- Closes a chiller's liquid tank. It carries a cooling coil of 0.4 kg for good, and a pump unit of about 2 kg that must lift out while the coil stays.
- Positions in mm from the tank's centre, as (right, back).
- Tank: opening 190 x 122, rim 13 wide. Eight M4 threads at 0 and ±101.5 across, 0 and ±67.5 back, none in the middle.
- Coil tubes, 8 mm: (-76, 35) and (-85, 0).
- Filler tube standing on top, 45 outside and 42 inside: (70, -36).
- Pump unit: passes from -52 to 67 across and -27 to 44 back, with its corner by the filler cut away. Its plate is held by five M4 screws: (-60, -35.5), (7.5, -35.5), (75, 8.5), (75, 52.5), (-60, 52.5). Its seal needs 8 mm beside the filler.
- Water or glycol, -10 to 40 °C, no pressure.
- 2,000 a year.

Coil and pump need separate ways in, or a pump change would mean cutting refrigerant pipe. The coil's tubes therefore pass through the lid itself, and the pump through a hatch beside them.

The lid is a flat 2 mm sheet of stainless 304, cut by laser. Coil and filler tube are welded to it, and it is passivated afterwards. At 216 x 148 mm it covers the tank's rim.

The hatch measures 122 x 75 mm and leaves the pump unit more than 1 mm all round. Its front right corner follows an arc of 37 mm radius about the filler. That leaves 14.5 mm of sheet outside the tube for the seal.

The coil holes are 8.2 mm, a close gap for welding. The filler hole is 42 mm, so the tube stands on the sheet with its bore open. A thread in 2 mm of sheet would have under three turns of M4, so five 5.4 mm holes take clinch nuts instead.

The model, in CadQuery:

```python
"""Tank lid."""

import cadquery as cq

CLEAR = {3: 3.4, 4: 4.5, 5: 5.5, 6: 6.6}
CLINCH = {4: (5.4, 7.9), 5: (6.4, 8.7)}  # shank and body of a clinch nut
FILLER = (70, 85)
FILLER_D = 45
FILLER_WALL = 1.5
TANK_W = 190
TANK_D = 122
TANK_Y = 121
RIM_W = 13
LID_T = 2
LID_SCREWS = [(i * (TANK_W + RIM_W) / 2, j * (TANK_D + RIM_W) / 2) for i in (-1, 0, 1) for j in (-1, 0, 1) if i or j]
LID_FILLER = (FILLER[0], FILLER[1] - TANK_Y)
WELD_PLAY = 0.2
HATCH = (122, 75)
HATCH_AT = (7.5, 8.5)
HATCH_CLEAR = 37
HATCH_SCREWS = [(HATCH_AT[0] + i * (HATCH[0] + RIM_W) / 2, HATCH_AT[1] + j * (HATCH[1] + RIM_W) / 2) for i, j in ((-1, -1), (0, -1), (1, 0), (1, 1), (-1, 1))]
TUBE = (8, 0.9)
COIL_X = 85
COIL_IN = (-76, TANK_Y + 35)


def hatch(land, clear, t):
    """The hatch's outline with a land round it, kept clear of the filler."""
    filler = cq.Workplane("XY").center(*LID_FILLER).circle(clear).extrude(t)
    return (
        cq.Workplane("XY")
        .center(*HATCH_AT)
        .rect(HATCH[0] + 2 * land, HATCH[1] + 2 * land)
        .extrude(t)
        .cut(filler)
        .edges("|Z")
        .fillet(RIM_W / 2)
    )


COIL_LEGS = [(COIL_IN[0], COIL_IN[1] - TANK_Y), (-COIL_X, 0)]

lid = (
    cq.Workplane("XY")
    .rect(TANK_W + 2 * RIM_W, TANK_D + 2 * RIM_W)
    .extrude(LID_T)
    .edges("|Z")
    .fillet(RIM_W / 2)
    .cut(hatch(0, HATCH_CLEAR, LID_T))
)

result = (
    lid.faces(">Z")
    .workplane(origin=(0, 0, 0))
    .pushPoints(LID_SCREWS)
    .hole(CLEAR[4])
    .pushPoints([LID_FILLER])
    .hole(FILLER_D - 2 * FILLER_WALL)
    .pushPoints(COIL_LEGS)
    .hole(TUBE[0] + WELD_PLAY)
    .pushPoints(HATCH_SCREWS)
    .hole(CLINCH[4][0])
)
```
